Two coil springs press a robot's drive carrier toward the floor. Each stands on the carrier's steel floor, round an upright M8 bolt, and is held down by a nut on that bolt. Design the piece between nut and spring.

- Spring: 22 mm outside, 17 mm inside, 62 mm long as fitted.
- Nut: 13 mm across flats.
- Carrier floor: has a 15 × 10 mm slot round the bolt, and tilts up to 5 degrees as it rises.

The piece must also end the carrier's upward travel. At rest, leave 5.4 mm between it and the floor. It carries 129 N all the time, about 155 N at full travel, and up to 250 N more on the stop itself. The robot works in quiet halls, so steel must not knock on steel. Yearly need: 240.

One piece can do both jobs: a collar that the spring pushes against, and a stem inside the spring that meets the floor. I print it in nylon powder, which needs no mould and lands quietly on steel.

The collar is 26 mm across, so it covers the 22 mm spring, and 5 mm thick. The stem is 16 mm, which leaves 0.5 mm all round inside the coils and keeps them upright. It reaches 62 − 5.4 = 56.6 mm below the collar. The bore is 8.5 mm, an easy fit on the bolt.

The slot in the floor leaves about 48 mm² under the stem's end. Landing flat, that would mean 250/48 = 5 MPa, but the floor is tilted when it gets there. At 5 degrees the far side of the 15 mm end face still stands 15 × tan 5° = 1.3 mm off the floor, so one edge takes the load. This nylon yields at about 45 MPa, so the hardest landings press that edge in until 250/45 = 5.6 mm² bears, which is about 0.25 mm deep. The carrier then rises that much further, little beside the 5.4 mm. That end has a 0.5 mm chamfer.

The part in FreeCAD (millimetres):

```python
"""Spring seat."""

import FreeCAD as App
import Part
from FreeCAD import Vector

SEAT_D, SEAT_T, SEAT_STEM, SEAT_BORE, SEAT_GAP = 26, 5, 16, 8.5, 5.4
SPRING_L = 62
SEAT_L = SEAT_T + SPRING_L - SEAT_GAP


def holes(shape, places, d, reach):
    """Round holes along z at these places, `reach` to either side of them."""
    for x, y in places:
        shape = shape.cut(Part.makeCylinder(d / 2, 2 * reach, Vector(x, y, -reach)))
    return shape


seat = Part.makeCylinder(SEAT_D / 2, SEAT_T, Vector(0, 0, -SEAT_T))
stem = Part.makeCylinder(SEAT_STEM / 2, SEAT_L, Vector(0, 0, -SEAT_L))
seat = seat.fuse(stem).removeSplitter()
seat = seat.makeChamfer(0.5, [e for e in seat.Edges if abs(e.CenterOfMass.z + SEAT_L) < 1e-4])
seat = holes(seat, [(0, 0)], SEAT_BORE, SEAT_L)

result = seat
Part.show(result)
```
